Two hooks hold a research vehicle's emergency weight, or its nose float, until a solenoid spreads them. This body carries the hooks.

Heights are from the mounting plate's face, on the solenoid's axis. The hooks are 5 mm thick and lie in one plane through the axis. They pivot on 4 × 40 mm pins, 18 mm to either side, at height 22, and their upper ends swing outward by 16 degrees. Between them a plunger with an 18 mm head moves along the axis. The solenoid lies behind the 5 mm plate, with two M4 threads, 10 mm deep, 17 mm from the axis and square to the hooks' plane.

The load's stud comes down to height 31.8, and a 76 mm bore surrounds the whole latch. In a snatch each pin carries about 92 N, away from the plate. Seawater must pass freely, at 600 bar. Four a year.

The forces are small: 92 N on a 4 mm pin held over some 35 mm is under 1 MPa. So nylon will do, and at four a year printing it in powder gives slot, bore and screw wells in one piece without fixtures. Only the pin holes are reamed, to 3.95 mm, so that the pins grip.

The body is a round block, 56 mm across and 30 high, which stays 1.8 mm below the stud. A 20 mm bore lets the plunger's head through with 1 mm all round. A slot 5.6 mm wide crosses the full diameter from height 12 upward. It guides the hooks with 0.3 mm on each side, and its open ends let them swing out and the water flow.

Two wells sink the M4 heads to height 12. A 25 mm screw then reaches 8 mm into the solenoid, through body and plate, and clamps both.

CAD program (CadQuery, mm):

```python
"""Release body."""

import cadquery as cq

PLATE = 5
HOOK_PIVOT = (18, 22)
HOOK_PIN = 4
RELEASE_D = 56
RELEASE_H = 30
RELEASE_SCREW = 17
METRIC = {3: (0.5, 3.4, 5.5, 2.5, 5.7, 2), 4: (0.7, 4.5, 7, 3, 7.6, 2.5), 5: (0.8, 5.5, 8.5, 4, 9.5, 3), 6: (1, 6.6, 10, 5, 10.5, 4), 8: (1.25, 9, 13, 6, 14, 5)}
SIDES = (1, -1)

RELEASE_SCREWS, RELEASE_SCREW_Z, HOOK_PIN_L = [(0, side * RELEASE_SCREW) for side in SIDES], 12, 40


def release_body_holes():
    return (
        cq.Workplane("XZ")
        .pushPoints([(side * HOOK_PIVOT[0], HOOK_PIVOT[1]) for side in SIDES])
        .circle((HOOK_PIN - 0.05) / 2)
        .extrude(HOOK_PIN_L / 2 + 4, both=True)
    )


def make_release_body():
    body = (
        cq.Workplane("XY")
        .circle(RELEASE_D / 2)
        .circle(10)
        .extrude(RELEASE_H)
        .edges("%CIRCLE")
        .chamfer(1)
    )
    slot = cq.Workplane("XY", origin=(0, 0, HOOK_PIVOT[1] - 10)).box(
        RELEASE_D, PLATE + 0.6, RELEASE_H, centered=(True, True, False)
    )
    return (
        body.cut(slot)
        .copyWorkplane(cq.Workplane("XY", origin=(0, 0, RELEASE_H)))
        .pushPoints(RELEASE_SCREWS)
        .cboreHole(METRIC[4][1], 8, RELEASE_H - RELEASE_SCREW_Z)
        .cut(release_body_holes())
    )


result = make_release_body()
```
